Current of up to 130 mA passes from the end of an AAA cell to a circuit board in a toy transmitter, and one design must serve at both the plus and the minus end. From the cell's axis, the plastic bay's roof is 5.3 mm up and its door 5.3 mm down; webs on either side leave 9.9 mm at the roof and 10.1 mm at the door, and guides leave a slot 0.36 mm deep. The board lies 3.0 mm above the roof, is 1.6 mm thick and has a 1.5 mm hole 3.8 mm to one side of the axis, with an opening in the roof below it. A coil spring of 2.9 mm inside diameter is soldered on at the minus end, and the cell presses with about 3.7 N. Each set takes two, 400,000 a year, pushed in by hand without screws.

Everything can be had from one flat strip, so it is stamped from 0.3 mm DC01 steel and nickel plated for a clean contact and easy soldering.

The plate is 9.7 x 10.5 mm and fills the slot between the webs. A barb on each edge makes it 10.06 mm across. It slides in from the door side, then the barbs bite about 0.05 mm into each web and hold it.

A pip on the cell's axis, 0.6 mm high, does two jobs. At the plus end the cell's nub bears on its 1.6 mm top. At the minus end its 2.8 mm base centres the 2.9 mm spring for soldering.

A tag, 1.2 mm wide, rises 5.6 mm from the upper edge, through the roof and the board. It shows 1 mm above the board for the solder joint, so no wire is needed. Its tip is tapered to find the hole.

CAD program (build123d, mm):

```python
"""End contact. The origin is the middle of the plate's lower edge, 5.2 mm below the cell's axis, on the side toward the cell; z points to the cell.
Only AAA_Z and ROOF_Z are heights from the transmitter's face."""

from build123d import *

FOOTED = (Align.CENTER, Align.CENTER, Align.MIN)
AAA_Z = -20.9
ROOF_Z = -15.6
CONTACT_T = 0.3
CONTACT_H = 10.5
CONTACT_W = 9.7
TAG_W = 1.2
TAG_Y = -3.8
TAG_H = 5.6
TAG_POINT = 0.6
TOOTH, TOOTH_Y, TOOTH_L = 0.18, 6.5, 1.2  # barbs on the contacts' edges
PIP_TOP_D, PIP_H, PIP_UP = 1.6, 0.6, AAA_Z - ROOF_Z + CONTACT_H  # a cell's plus pole bears on the pip, or a spring sits round it
END_PIPS = (0,)


def outline(*points):
    with BuildSketch() as shape:
        with BuildLine():
            Polyline(*points, close=True)
        make_face()
    return shape.sketch


def both_sides(half):
    """An outline's points from those of its right half."""
    return [*half, *((-x, y) for x, y in reversed(half))]


def contact_outline(pips, tag):
    """x runs across the cells, y from the door to the roof."""
    half = (CONTACT_W + pips[-1] - pips[0]) / 2
    side = [(half, 0), (half, TOOTH_Y), (half + TOOTH, TOOTH_Y), (half, TOOTH_Y + TOOTH_L), (half, CONTACT_H)]
    point = both_sides([(TAG_W / 2, 0), (TAG_W / 2, TAG_H - TAG_POINT), (TAG_W / 2 - 0.3, TAG_H)])
    points = both_sides(side)
    points[len(side):len(side)] = [(x - TAG_Y, y + CONTACT_H) for x, y in point] if tag else []
    return points


pips = END_PIPS
tag = True

with BuildPart() as plate:
    extrude(outline(*contact_outline(pips, tag)), CONTACT_T, dir=(0, 0, -1))
    for z, mode in ((0, Mode.ADD), (-CONTACT_T, Mode.SUBTRACT)):
        with Locations(*[(x, PIP_UP, z) for x in pips]):
            Cone(PIP_TOP_D / 2 + PIP_H, PIP_TOP_D / 2, PIP_H, align=FOOTED, mode=mode)

result = plate.part
```
